The left thigh of a toy robot needs a coloured ornament in the form of a fish tail, with its stem up and two lobes below. It also has to hide a screw.

Datum: the hip axis, with depths from the thigh's middle seam, in mm. The thigh's outer face is a smooth bulge about 32 wide. Its crown lies at depth 14.0 at 21 below the axis, 13.0 at 11 below, 11.2 at 1 below and 9.0 at 5 above.
- Screw to hide: 19 below the axis, in a 4.7 hole.
- Screw on the hip axis, in an 8.4 hole: a driver must still reach it with the ornament in place.
- Holes of 2.6 through the 1.5 wall: one 10 below the axis, two 22.1 below and 6.2 either side.

It carries no load from the leg, but small fingers will pick at its edges. 100,000 a year.

Fingers get no hold on an edge that lies tight on the thigh, so the back follows the thigh's face with a 0.1 mm gap for glue. Three pegs of 2.4 mm place it in the holes; the glue holds it.

It is moulded in blue ABS, so the colour needs no paint. The stem is about 11 mm wide and runs from the tail up past the hip axis, where a 4.6 mm hole lets the driver through. Its upper end stands about 3 mm proud and drops to the thigh's face within the last 1 mm. A finger can push against this step; as all round, the tight edge and the glue must keep it from lifting the trim. The glue is weakest here: beside the 8.4 mm hole only about 0.7 mm of the thigh's face is left under each side of the stem, and about 1 mm above the hole. It must be laid thinly there, or it runs into the hole and onto the hip screw, and the first glued parts should be pried at this end. The stem's lower end covers the hidden screw, which means that the trim must be prised off to open the thigh.

The two lobes have a radius of 4.8 mm and stand about 3.5 mm proud, with their edges rounded at 3.5 mm. Tail and lower stem are hollowed from behind to a 1.5 mm wall, to avoid sink marks. The mould parts on the curved back face.

The part in FreeCAD (millimetres):

```python
"""Left thigh trim. X runs to the rear, Y up from the floor with the hip axis at 141, Z outward from the thigh's middle seam."""

import math

import FreeCAD as App
import Part
from FreeCAD import Vector

ARC = "arc"


def polar(at, radius, degrees):
    return (at[0] + radius * math.cos(math.radians(degrees)), at[1] + radius * math.sin(math.radians(degrees)))


def flipped(points):
    return [(-x, *rest) for x, *rest in reversed(points)]


def both(half):
    """A symmetric outline or line from its right half."""
    return [*half, *flipped([p for p in half if p[0]])]


def rectangle(x0, y0, x1, y1):
    return [(x0, y0), (x1, y0), (x1, y1), (x0, y1)]


def centred(*rows):
    """Rows of a symmetric form from (place, half width, depth, fullness)."""
    return tuple((place, -half, half, depth, fullness) for place, half, depth, fullness in rows)


WALL = 1.5
DRAFT = 1.2
INNER_DRAFT = 0.6
GLUE_GAP = 0.1
PEG_D = 2.4
HIP = (0, 141)
THIGH_OUTER = ((90, -18.3, 12.4, 14.6, 3.4), (100, -18, 13.2, 14.5, 3.3), (110, -17.5, 14.4, 14.3, 3), (120, -17, 15.5, 14, 2.8), (130, -16.3, 16.3, 13, 2.6), (140, -14.7, 15.6, 11.2, 2.5), (146, -12.3, 13, 9, 2.4), (150, -9, 9.5, 6.3, 2.3), (152.2, -5, 5.3, 3.6, 2.2), (152.9, -2.4, 2.4, 2, 2.2))
TRIM_STEM = centred((121.4, 1.4, 8.6, 3), (122.6, 3, 10.6, 3), (125, 4.6, 11.35, 3.2), (128, 5.3, 11.1, 3.6), (134, 5.6, 9.8, 4), (140, 5.3, 8.3, 4.4), (144, 4.8, 7, 4.6), (145.4, 4.3, 6.2, 4.4), (146.1, 3.3, 4.6, 4), (146.4, 2, 2.2, 3))
TRIM_BASE, TRIM_LOBE_AT, TRIM_LOBE_R, TRIM_LOBE_TOP, TRIM_LOBE_EDGE, TRIM_SPREAD = 6, (6.2, 118.9), 4.8, 17, 3.5, 45
LOBE_IN, LOBE_TIP, LOBE_OUT = (polar(TRIM_LOBE_AT, TRIM_LOBE_R, turn - TRIM_SPREAD) for turn in (-90, 0, 90))
TRIM_CLEFT, TRIM_ROOT = ((0, y + x * math.tan(math.radians(TRIM_SPREAD))) for x, y in (LOBE_IN, LOBE_OUT))
TRIM_TAIL, TRIM_HOLLOW = both([(*TRIM_CLEFT, 1), LOBE_IN, (*LOBE_TIP, ARC), LOBE_OUT, (*TRIM_ROOT, 6)]), rectangle(-6, 125, 6, 137)
TRIM_HOLE_D, TRIM_PEGS = 4.6, [(0, 131), *both([TRIM_LOBE_AT])]


def shifted(points, by):
    """The points moved to the right of their way, square to it; corners are mitred."""
    spots, count = [Vector(*p[:2]) for p in points], len(points)

    def way(k, step):
        a, b = spots[k], spots[(k + step) % count]
        if points[k][2:] == (ARC,):
            c = spots[(k - step) % count]
        elif points[(k + step) % count][2:] == (ARC,):
            c = spots[(k + 2 * step) % count]
        else:
            return (b - a).normalize() * step
        tangent = (b - a) * (1 / (b - a).Length ** 2) - (c - a) * (1 / (c - a).Length ** 2)
        return tangent.normalize() * step

    out = []
    for k, point in enumerate(points):
        before, after = way(k, -1), way(k, 1)
        mitre = (before + after) * (by / (1 + before.dot(after)))
        extra = point[2:]
        if extra and extra != (ARC,):
            extra = (max(extra[0] + math.copysign(1, before.cross(after).z) * by, 0.1),)
        out.append((point[0] + mitre.y, point[1] - mitre.x, *extra))
    return out


def outline(points, z=0.0):
    spots, count, chain = [Vector(*p[:2], z) for p in points], len(points), []
    for k, (point, spot) in enumerate(zip(points, spots)):
        if len(point) == 2 or point[2] == ARC:
            chain.append((spot, point[2:] == (ARC,)))
            continue
        back, on = (spots[k - 1] - spot).normalize(), (spots[(k + 1) % count] - spot).normalize()
        half = math.acos(back.dot(on)) / 2
        reach, sag = point[2] / math.tan(half), point[2] / math.sin(half) - point[2]
        chain += [(spot + back * reach, False), (spot + (back + on).normalize() * sag, True), (spot + on * reach, False)]
    edges = []
    for k, (spot, midway) in enumerate(chain):
        (following, bent), (last, _) = chain[(k + 1) % len(chain)], chain[(k + 2) % len(chain)]
        if not midway:
            edges.append(Part.Arc(spot, following, last).toShape() if bent else Part.makeLine(spot, following))
    return Part.Wire(edges)


def prism(points, z0=-2.0, z1=40.0, draft=DRAFT):
    """An outline drawn out from z0 to z1. It has its sizes at z = 0 and narrows with Z by the draft."""
    slope = math.tan(math.radians(draft))
    return Part.makeLoft([outline(shifted(points, -z * slope), z) for z in (z0, z1)], True, True)


def cushion(points, top, radius, base=-1.0, draft=2 * DRAFT):
    """An outline drawn out from its base with a draft, and rounded all round its top."""
    less = (top - base) * math.tan(math.radians(draft))
    block = Part.makeLoft([outline(points, base), outline(shifted(points, -less), top)], True, True)
    return block.makeFillet(radius, max(block.Faces, key=lambda face: face.CenterOfMass.z).Edges)


def round_bar(at, d, z0, z1, draft):
    """A pin of diameter d at z0, which widens toward z1 by the draft."""
    length = z1 - z0
    return Part.makeCone(d / 2, d / 2 + length * math.tan(math.radians(draft)), length, Vector(*at, z0))


def running(steps):
    """The running total of the steps, from 0."""
    marks = [0]
    for step in steps:
        marks.append(marks[-1] + step)
    return marks


def step_at(marks, s):
    """The number of the step between marks in which s lies."""
    return min(sum(mark <= s for mark in marks), len(marks) - 1) - 1


def evenly(rows, count):
    """Rows at even steps, on curves that pass through the given ones without overshoot."""
    steps = [math.hypot(b[0] - a[0], max(abs(v - u) for u, v in zip(a[1:4], b[1:4]))) for a, b in zip(rows, rows[1:])]
    rates = [[(v - u) / h for u, v in zip(a, b)] for a, b, h in zip(rows, rows[1:], steps)]
    slopes = [rates[0], *([2 * p * q / (p + q) if p * q > 0 else 0 for p, q in zip(a, b)] for a, b in zip(rates, rates[1:])), rates[-1]]
    marks, out = running(steps), []
    for i in range(count):
        s = marks[-1] * i / (count - 1)
        k = step_at(marks, s)
        t, h = (s - marks[k]) / steps[k], steps[k]
        out.append([(1 + 2 * t) * (1 - t) ** 2 * a + t * (1 - t) ** 2 * h * p + t * t * (3 - 2 * t) * b + t * t * (t - 1) * h * q for a, b, p, q in zip(rows[k], rows[k + 1], slopes[k], slopes[k + 1])])
    return out


def arch(place, x0, x1, depth, fullness, lean, sink=0.3, spans=14):
    """One section: an arch over the seam, whose legs lean in by the draft."""
    turns, power = [k * math.pi / 200 for k in range(201)], 2 / fullness
    fine = [(math.copysign(abs(math.cos(t)) ** power, math.cos(t)), math.sin(t) ** power if 0 < k < 200 else 0) for k, t in enumerate(turns)]
    run = running([math.dist(a, b) for a, b in zip(fine, fine[1:])])
    unit = []
    for k in range(spans + 1):
        s = run[-1] * k / spans
        i = step_at(run, s)
        unit.append([a + (b - a) * (s - run[i]) / (run[i + 1] - run[i]) for a, b in zip(fine[i], fine[i + 1])])
    half, high = (x1 - x0) / 2, depth + sink
    lean = min(lean * high, 0.5 * half)
    points = [Vector(x0 + half + (half - lean * v) * u, place, high * v - sink) for u, v in unit]
    legs = [Vector(-lean, 0, way * high) * (run[-1] / spans) for way in (1, -1)]
    curve = Part.BSplineCurve()
    curve.interpolate(Points=points, Parameters=[float(k) for k in range(spans + 1)], InitialTangent=legs[0], FinalTangent=legs[1])
    return curve.toShape()


def form(rows, inset=0.0, count=22):
    """A sculpted half body through its rows, less a layer of that thickness."""
    rows, arches = evenly(rows, count), []
    for k, (place, x0, x1, depth, fullness) in enumerate(rows):
        a, b = rows[max(k - 1, 0)], rows[min(k + 1, count - 1)]
        rates = [way * (b[i] - a[i]) / (b[0] - a[0]) for i, way in ((1, -1), (2, 1), (3, 1))]
        steepest = max(rates, key=abs)
        slide = inset * steepest / math.hypot(1, steepest)
        less = [inset * math.hypot(1, rate) - rate * slide for rate in rates]
        lean = math.tan(math.radians(DRAFT)) * min(math.hypot(1, max(map(abs, rates[:2]))), 6)
        arches.append(arch(place + slide, x0 + less[0], x1 - less[1], depth - less[2], fullness, lean))
    top = Part.makeLoft([Part.Wire([edge]) for edge in arches], False, False, False, 8).Faces[0]
    ends, sides = [], []
    for edge in top.Edges:
        middle = edge.valueAt((edge.FirstParameter + edge.LastParameter) / 2)
        (ends if middle.z > 0 else sides).append(edge)
    chords = [Part.makeLine(edge.Vertexes[0].Point, edge.Vertexes[-1].Point) for edge in ends]
    base = Part.Face(Part.Wire([chords[0], sides[0], chords[1], sides[1]]))
    skin = Part.makeCompound([top, base, *(Part.Face(Part.Wire([edge, chord])) for edge, chord in zip(ends, chords))])
    skin.sewShape()
    return Part.makeSolid(skin.Shells[0])


def trimmed(body, points):
    """What lies of a form inside a side outline."""
    return body.common(prism(points)).Solids[0]


def thigh_trim():
    """The blue fish tail: a rounded stem and two bulbous lobes. It covers the thigh's screw; the hip's screw is reached through its hole."""
    stem = lambda inset: form(TRIM_STEM, inset).translated(Vector(0, 0, TRIM_BASE))
    skin = stem(0).fuse(cushion(TRIM_TAIL, TRIM_LOBE_TOP, TRIM_LOBE_EDGE, TRIM_BASE + 3)).removeSplitter()
    skin = skin.cut(round_bar(HIP, TRIM_HOLE_D, 8, 20, DRAFT))
    room = form(THIGH_OUTER, -GLUE_GAP)
    room = room.fuse(trimmed(stem(WALL), TRIM_HOLLOW)).removeSplitter()
    room = room.fuse(cushion(shifted(TRIM_TAIL, -WALL), TRIM_LOBE_TOP - WALL, TRIM_LOBE_EDGE - WALL, TRIM_BASE + 3)).removeSplitter()
    for at in TRIM_PEGS:
        room = room.cut(round_bar(at, PEG_D, 11, 20, INNER_DRAFT))
    return skin.cut(room)


result = thigh_trim()
Part.show(result)
```
